In a robot's wrist, this shaft joins a small servo to the gripper. Counted along the axis from the servo-side face of a crossed roller bearing (25 x 41 x 8 mm), the servo's horn has its face at -6.5 with four M2.5 threads on a 16 mm circle; a 29 mm hub fills the space from there to 0 and supports the bearing's inner ring. A fixed ring with a 36 mm bore stands from 8 to 11, and the gripper's plate is screwed on at 18 with four M3 on a 28 mm circle. The gripper and its load bend the joint with about 2 N m, and the servo turns it with up to 1.5 N m. Make 25 a year.

The servo's own bearing should not feel the 2 N m, so the shaft clamps the roller bearing's inner ring against the hub. A 25 mm spigot enters the ring and a 29 mm shoulder presses on it. The spigot ends 0.2 mm short of the hub, which makes sure that the screws squeeze the ring and not the hub.

Above the shoulder the shaft grows to 35 mm, to give the M3 threads on the 28 mm circle enough metal. It turns inside the fixed ring with 0.5 mm all round.

Four M2.5 screws go right through into the horn. Their heads sit 12.5 mm deep in 5 mm counterbores, so that the gripper's plate lies flat and short screws reach. An 8 mm bore runs through the middle. All diameters are concentric, so the part is turned from 6061 bar, then drilled and tapped.

The part in CadQuery (millimetres):

```python
"""Roll shaft.

z points toward the gripper and starts at the spigot's end, 0.2 above the bearing face that the brief counts from.
"""

import cadquery as cq

CLEAR = {2.2: 2.5, 2.5: 2.8, 2.9: 3.3, 3: 3.4, 4: 4.5, 5: 5.5, 6: 6.6}  # clearance holes
PITCHES = {2.5: 0.45, 3: 0.5, 4: 0.7, 5: 0.8, 6: 1, 8: 1}  # coarse threads, but for the M8, which is fine
SMALL_HORN = 2.5
HORN_PILOT = 8
HORN_PCD = 16
ROLL_FACE, ROLL_RACE_AT, ROLL_FLANGE, ROLL_PCD = 98, 107, 125, 28  # along the roll axis from the wrist
ROLL_RACE = (25, 41, 8)
RING_BORE = 36
NIP = 0.1


def stepped(steps, edge=0.3):
    """A turned piece from (diameter, z where it ends) steps, with its end edges broken."""
    body, z = cq.Workplane("XY"), 0
    for d, end in steps:
        body = body.union(cq.Workplane("XY", origin=(0, 0, z)).circle(d / 2).extrude(end - z))
        z = end
    return body.faces("<Z or >Z").edges().chamfer(edge)


def blind_threads(body, pcd, count, d, thread, hole):
    """Threads, with the tap drill beyond."""
    for size, deep in ((d, thread), (d - PITCHES[d], hole)):
        body = body.faces(">Z").workplane(origin=(0, 0, 0)).polarArray(pcd / 2, 0, 360, count).hole(size, deep)
    return body


ROLL_SEAT = 12
RACE_END = ROLL_RACE_AT + ROLL_RACE[2]
ROLL_FOOT = ROLL_RACE_AT + 2 * NIP
ROLL_SHAFT = [(d, z - ROLL_FOOT) for d, z in ((ROLL_RACE[0], RACE_END), (29, RACE_END + 1), (RING_BORE - 1, ROLL_FLANGE))]
ROLL_HEADS, FLANGE_TAP = ROLL_FACE + SMALL_HORN + ROLL_SEAT - ROLL_FOOT, (5.5, 7)

top = ROLL_SHAFT[-1][1]
shaft = (
    stepped(ROLL_SHAFT)
    .faces(">Z").workplane(origin=(0, 0, 0))
    .hole(HORN_PILOT)
    .faces(">Z").workplane(origin=(0, 0, 0))
    .polarArray(HORN_PCD / 2, 45, 360, 4)
    .cboreHole(CLEAR[2.5], 5, top - ROLL_HEADS)
)
shaft = blind_threads(shaft, ROLL_PCD, 4, 3, *FLANGE_TAP)

result = shaft
```
